Three of a toy robot's thighs get an armour-like cover that is there for looks and takes only handling and soft darts. With x from the hub's axis and z from the thigh's flat top, the thigh is 12 mm wide with its top running from x = 61.5 to 95. It is screwed together from two halves that meet along its middle, and each has a 2.45 mm hole through its 1.6 mm wall, 2.5 mm from the middle: seen from the hub, the right half at x = 72 and the left half at x = 82. The hip's round hood reaches out to x = 56, and is up to 22 mm wide from x = 53.4 inward; the thigh slides toward it by up to 5 mm. The shin's fork begins at x = 101. At three a robot, that makes 300,000 a year.

The cover is a saddle over the thigh, moulded in ABS with 1.6 mm walls and softly rounded edges. A close sleeve, about 12.2 mm wide inside, sits on the thigh. Round it, cheeks bulge to about 27 mm and stand open toward the hub.

That opening is needed because the cover starts at x = 50 and overlaps the hood. The cheeks leave over 23 mm inside for the hood's 22, so the thigh can slide without rubbing. At the outer end the cover stops at x = 91, 10 mm short of the fork.

Two 2.4 mm pegs go through the thigh's wall and are cemented. They stand on opposite sides of the middle, so one holds each half of a split thigh and together they fix the cover's angle. A flat plate, 0.7 mm high, marks the top, and each cheek has a raised badge and two 2 mm holes, made with side cores.

CAD program (CadQuery, mm):

```python
"""Narrow cover. x runs outward from the hub's axis; the thigh's flat top, the brief's z = 0, lies at z = 112 here."""

import math
import cadquery as cq

WALL, DRAFT = 1.6, 1.0  # wall; draft on walls
THIGH_HALF = 6
SMALL = dict(
    cover_pegs=(72, 82), top=112,
    cover=[(50, 86, 5), (58, 81.5, 5), (79, 81.5, 2), (82, 85.5, 2), (90, 85.5, 2), (91, 120), (64.5, 120), (63, 105, 2), (51, 104, 5)],
    bulge=76, badge=68)
COVER_PEG_D, COVER_PEG_Y = 2.4, 2.5


def slope(angle):
    return math.tan(math.radians(angle))


def plate(points, start, end):
    """A plate from y = start to y = end through corners (x, z) or (x, z, radius)."""
    body = cq.Workplane("XZ", origin=(0, end, 0)).polyline([p[:2] for p in points]).close().extrude(end - start)
    for x, z, *radius in points:
        if radius:
            corner = cq.selectors.NearestToPointSelector((x, (start + end) / 2, z))
            body = body.edges(corner).fillet(radius[0])
    return body


def facets(faces, inset=0.0):
    """A convex body behind faces (point, normal)."""
    body = cq.Workplane(origin=(0, 0, 100)).box(600, 600, 600)
    for point, normal in faces:
        outside = (
            cq.Workplane(cq.Plane(origin=point, normal=normal))
            .workplane(offset=-inset)
            .box(2000, 2000, 2000, centered=(True, True, False))
        )
        body = body.cut(outside)
    return body


def rounded(faces, radius):
    """Such a body with all its edges rounded."""
    core = facets(faces, radius)
    return core.union(core.shell(radius))


leg = SMALL

top, bulge, badge, lean = leg["top"] + WALL + 0.05, leg["bulge"], leg["badge"], slope(DRAFT)
ends = [((0, 0, top), (0, 0, 1)), ((40, 0, 0), (-1, 0, 0)), ((0, 0, 65), (0, 0, -1))]


def sides(*faces):
    return [((x, s * y, z), (a, s * b, c)) for (x, y, z), (a, b, c) in faces for s in (1, -1)]


cheeks = ends + sides(
    ((0, 13.2, top), (0, 1, lean)),
    ((0, 8.4, top), (0, 1, 0.56)),
    ((bulge, 13.2, top), (0.7, 1, 0.03)),
    ((bulge, 13.2, top - 12), (0.6, 1, 0.5)),
) + [((96, 0, 0), (1, 0, 0))]
sleeve = [
    ((0, 0, top - 0.1), (0, 0, 1)),
    *ends[1:],
    *sides(((0, THIGH_HALF + WALL + 0.1, top), (0, 1, lean))),
    ((110, 0, 0), (1, 0, 0)),
]
pegs = [(x, s * COVER_PEG_Y) for x, s in zip(leg["cover_pegs"], (-1, 1))]
cover_holes = [(badge + dx, leg["top"] - 22) for dx in (-9, 8)]

side_badge = plate(
    [(badge - 4, 72), (badge + 4, 72), (badge + 2.9, top - 11.5, 2.7), (badge - 2.9, top - 11.5, 2.7)], 12, 14.4
).rotate((0, 14.4, 90), (1, 14.4, 90), DRAFT)
top_badge = (
    cq.Workplane(origin=(badge + 6.5, 0, top - 0.5))
    .rect(17, 9)
    .extrude(1.2)
    .edges("|Z")
    .fillet(1.5)
)

cover = (
    rounded(cheeks, 2.6)
    .union(rounded(sleeve, 1.4))
    .union(side_badge)
    .union(side_badge.mirror("XZ"))
    .union(top_badge)
    .cut(facets(cheeks, WALL))
    .cut(facets([ends[0], *sleeve[1:]], WALL))
    .intersect(plate(leg["cover"], -20, 20))
)
cover = cover.union(
    cq.Workplane(origin=(0, 0, top - 1))
    .pushPoints(pegs)
    .circle(COVER_PEG_D / 2)
    .extrude(leg["top"] - 2.2 - (top - 1))
)
cover = cover.cut(cq.Workplane("XZ").pushPoints(cover_holes).circle(1).extrude(16, both=True))

result = cover
```
